Joins a robot joint's gear to the next link. Datum: the end face of the link's socket; positive toward the gear. Sizes in mm.
- Link: socket bore 68, 8.5 deep, with eight radial M3 at −4 and a notch for a 3 mm pin.
- Gear: face at +2.7, eight M3 threads on a 44 circle. Its centring bore is 38, with a 36.4 × 0.8 O-ring at the bottom, 1.8 deep.
- Lip seal 15 × 21 × 3 round the motor shaft, open toward the gear. A hollow in the gear, 27 across, leaves room up to +6.2.
- Cable tube: end 8.5 across, glued in, its shoulder at +2.2.
- The housing's mouth, 72.4 inside, turns round this piece from +1 on.
- 28 Nm at peak; grease on the gear's side.
- 12,000 a year.

Every face here is round and the fits are close, so the piece is turned from 6061-T6 from both sides, then drilled and tapped.

A 5 mm web takes the gear's screws. Toward the link, a 67.92 mm spigot runs 8 mm into the socket with 0.04 mm of play all round. Its wall is 6 mm, two diameters of thread for the radial M3. At 28 Nm each of them takes 28 / 0.034 / 8 = 103 N. A hole in the same row holds the pin that sets the angle.

The 71 mm collar stops the spigot at the socket's end and clears the turning mouth by 0.7 mm. Toward the gear, a 37.96 mm pilot centres the piece and stands 1.2 mm high, which leaves 0.6 mm for the squeezed O-ring. Inside it a thin hub rises into the gear's hollow and gives the lip seal its full 3 mm of seat.

CAD program (CadQuery, mm):

```python
"""Small output flange. z = 0 is where the joint's two axes cross; the socket's end face, the brief's datum, is at z = -48.7, and +z points toward the gear."""

import cadquery as cq

# seam
width, spigot_r, rim, screws, m, screw_at = 8, 34, 28, 8, 3, 4
SPIGOT_PLAY, PILOT_PLAY = 0.04, 0.02
KEY_D = 3
PIN_TIGHT = 0.02
CLEARANCE = {3: 3.4, 4: 4.5, 6: 6.6, 8: 9}
face = -48.7
# gear unit, with the pilots and bolt circles of the hat type SHF-14
spline_face, pilot_r = -46, 19
flange_screws, flange_circle = 8, 22
web, collar = 5, 35.5
# shaft seal
seal_width, nose_seal = 3, 10.5
# cable tube
tube_seat = 4.25
TUBE_GAP = 0.015

hub_top = spline_face + seal_width
pilot_top = spline_face + 1.2
seal_floor = spline_face - 0.5
floor, spigot = spline_face - web, spigot_r - SPIGOT_PLAY
end, pilot, hub, seat = face - width, pilot_r - PILOT_PLAY, nose_seal + 2.3, tube_seat + TUBE_GAP

flange_profile = [
    (seat, floor + 0.3), (seat + 0.3, floor),
    (rim, floor),
    (rim, end + 0.3), (rim + 0.3, end),
    (spigot - 0.5, end), (spigot, end + 0.5),
    (spigot, face),
    (collar, face),
    (collar, spline_face - 0.3), (collar - 0.3, spline_face),
    (pilot, spline_face),
    (pilot, pilot_top - 0.2), (pilot - 0.2, pilot_top),
    (hub, pilot_top),
    (hub, hub_top - 0.3), (hub - 0.3, hub_top),
    (nose_seal + 0.4, hub_top), (nose_seal, hub_top - 0.4),
    (nose_seal, seal_floor),
    (seat + 0.3, seal_floor), (seat, seal_floor - 0.3),
]


def radial_hole(diameter, angle):
    """A hole's cylinder, from the spigot's round face inward."""
    depth = spigot_r - rim + 0.5
    return (
        cq.Workplane("YZ", origin=(spigot_r - depth, 0, face - screw_at))
        .circle(diameter / 2)
        .extrude(depth)
        .rotate((0, 0, 0), (0, 0, 1), angle)
    )


def cut_spigot(piece):
    """Tapped holes and dowel hole of a seam's spigot."""
    for k in range(screws):
        piece = piece.cut(radial_hole(m, (k + 0.5) * 360 / screws))
    return piece.cut(radial_hole(KEY_D - PIN_TIGHT, 0))


piece = (
    cq.Workplane("XZ")
    .polyline(flange_profile)
    .close()
    .revolve(360, (0, 0, 0), (0, 1, 0))
)

flange_holes = (
    cq.Workplane("XY", origin=(0, 0, floor - 1))
    .polarArray(flange_circle, 0, 360, flange_screws)
    .circle(CLEARANCE[m] / 2)
    .extrude(web + 2)
)

result = cut_spigot(piece.cut(flange_holes))
```
